A print head hangs under the end of a horizontal arm and slides crosswise to it. This part joins the slide to the arm. Datum: arm's end face and centre line.
- Arm: underside 40 mm wide, with an 8 mm slot along its centre for M6 nuts, and a 5 mm locating hole in the slot's floor, 56 mm from the end.
- Slide: two blocks, each 32 x 42 mm, centred 27 mm from the arm's end and 35 mm to either side of its centre line, with M3 threads on 25 x 20 mm, 4 mm deep.
- The gap between blocks and arm is 6 mm.
- A plate covers the arm's end face and reaches down past it.
- Load: 120 N, whose centre wanders up to 80 mm from the arm's centre line.
- The head must return to the same place each time it is refitted.
- Yearly need: 50.

The gap fixes the thickness at 6 mm, so the question is whether that is enough. The worse block carries 60 N plus 9.6 N m over 70 mm, about 197 N, 35 mm from the screws in the slot. Across their two countersunk holes that is some 55 MPa, about a fifth of the yield of 6061.

To place the saddle on the arm, two tongues, 7.9 mm wide and 2 mm high, lie in the arm's slot. They span 55 mm and keep the saddle square. A narrow tail carries the second tongue and a press-fit hole for a 5 mm pin, which sets the place along the arm.

Two M6 screws are countersunk flush from below. The M3 screws lie outside the arm's width, so they can be reached from above; their heads sink 1.5 mm for thread length.

The head's roof, 16 mm below, hides the M6 screws, so the head comes off at the M3 screws. Their 3.4 mm holes alone would let it go back 0.2 mm off either way along the arm, or a quarter of a degree askew. So the saddle has two press-fit holes for 4 x 10 mm pins, 45 mm from the arm's end and 35 mm to either side of its centre line. The pins are pressed in from below until they are flush with the top. They stand 4 mm out below, and the blocks' sides are pushed against them while the M3 screws are tightened.

The plate begins 4 mm from the arm's end, clear of the end plate.

CAD program (build123d, mm):

```python
"""Slide saddle. x runs from the arm's end face, y from its centre line, and z up from the saddle's underside, 46 below that line."""

from build123d import *

Z = Vector(0, 0, 1)
BOTH = (-1, 1)
CLEAR = {3: 3.4, 4: 4.5, 5: 5.5, 6: 6.6, 8: 9, 10: 11}
COUNTERBORE = {3: 6.5, 4: 8, 5: 10, 6: 11, 8: 14}
SUNK_HEAD = 2.24  # times the thread, ISO 10642
LEAD_IN = 0.5
GRID = 40
SLOT = 8
OUTER_Y = 215
MAST_X = -80
GUIDE_TOP = 30
LOCATING_PIN = 5
BLOCK_PIN = 4
CARRIAGE = Vector(MAST_X, OUTER_Y, 1702)
CARRIAGE_PLATE = 15
ARM_FACE = GUIDE_TOP + CARRIAGE_PLATE
ARM_END = Vector(-482, OUTER_Y + ARM_FACE + GRID / 2, CARRIAGE.Z)
SADDLE, SADDLE_X, SADDLE_SCREWS = 6, (4, 52), (14, 42)
TONGUES, TONGUE_H, SADDLE_TAIL, SADDLE_PIN = ((21, 35), (62, 76)), 2, 24, 56  # two tongues in the arm's groove and a pin in its floor locate the saddle
SLIDE_BLOCK = (32, 42)
SLIDE_HOLES = (25, 20)
SLIDE_BLOCKS = 35
HEAD = Vector(-471, 20, 1550)
SLIDE_X = 16
SADDLE_MID = HEAD.X + SLIDE_X - ARM_END.X


def on_z(z, spots):
    return [Vector(x, y, z) for x, y in spots]


def corners(across, up, centre=(0, 0)):
    return [(centre[0] + s * across / 2, centre[1] + t * up / 2) for s in BOTH for t in BOTH]


def facing(origin, way, across=None):
    """A place at origin whose z points along way."""
    return Plane(origin=Vector(origin), x_dir=across, z_dir=way).location


def pegs(spots, way, d, length, mode=Mode.ADD):
    with Locations(*[facing(spot, way) for spot in spots]):
        Cylinder(d / 2, length, align=(Align.CENTER, Align.CENTER, Align.MIN), mode=mode)


def holes(spots, way, d, depth):
    pegs(spots, way, d, depth, Mode.SUBTRACT)


def funnels(spots, way, mouth, d):
    with Locations(*[facing(spot, way) for spot in spots]):
        Cone(mouth / 2, d / 2, (mouth - d) / 2, align=(Align.CENTER, Align.CENTER, Align.MIN), mode=Mode.SUBTRACT)


def seats(spots, way, d, depth):
    """Reamed or bored holes with their lead-in."""
    holes(spots, way, d, depth)
    funnels(spots, way, d + 2 * LEAD_IN, d)


def counterbored(spots, way, thread, sink, depth):
    holes(spots, way, CLEAR[thread], depth)
    holes(spots, way, COUNTERBORE[thread], sink)


def countersunk(spots, way, thread, depth):
    holes(spots, way, CLEAR[thread], depth)
    funnels(spots, way, round(SUNK_HEAD * thread, 1) + 0.1, CLEAR[thread])


SLIDE_BLOCK_SCREWS = [spot for s in BOTH for spot in corners(*SLIDE_HOLES, (SADDLE_MID, s * SLIDE_BLOCKS))]
BLOCK_PINS = [(SADDLE_MID + (SLIDE_BLOCK[0] + BLOCK_PIN) / 2, s * SLIDE_BLOCKS) for s in BOTH]  # the blocks' sides bear against them, so that the head goes back to its place

half, (left, right), end = SLIDE_BLOCKS + SLIDE_BLOCK[1] / 2, SADDLE_X, TONGUES[1][1] + 2
with BuildPart() as saddle:
    with BuildSketch() as outline:
        Polygon((left, -half), (right, -half), (right, -SADDLE_TAIL / 2), (end, -SADDLE_TAIL / 2), (end, SADDLE_TAIL / 2), (right, SADDLE_TAIL / 2), (right, half), (left, half), align=None)
        fillet(outline.vertices(), 4.5)
    extrude(amount=SADDLE)
    with BuildSketch(Plane.XY.offset(SADDLE)):
        for start, stop in TONGUES:
            with Locations(((start + stop) / 2, 0)):
                SlotOverall(stop - start, SLOT - 0.1)
    extrude(amount=TONGUE_H)
    countersunk([(x, 0, 0) for x in SADDLE_SCREWS], Z, 6, SADDLE)
    counterbored(on_z(SADDLE, SLIDE_BLOCK_SCREWS), -Z, 3, 1.5, SADDLE)
    seats([(SADDLE_PIN, 0, 0)], Z, LOCATING_PIN - 0.03, SADDLE)
    seats(on_z(0, BLOCK_PINS), Z, BLOCK_PIN - 0.03, SADDLE)

result = saddle.part
```
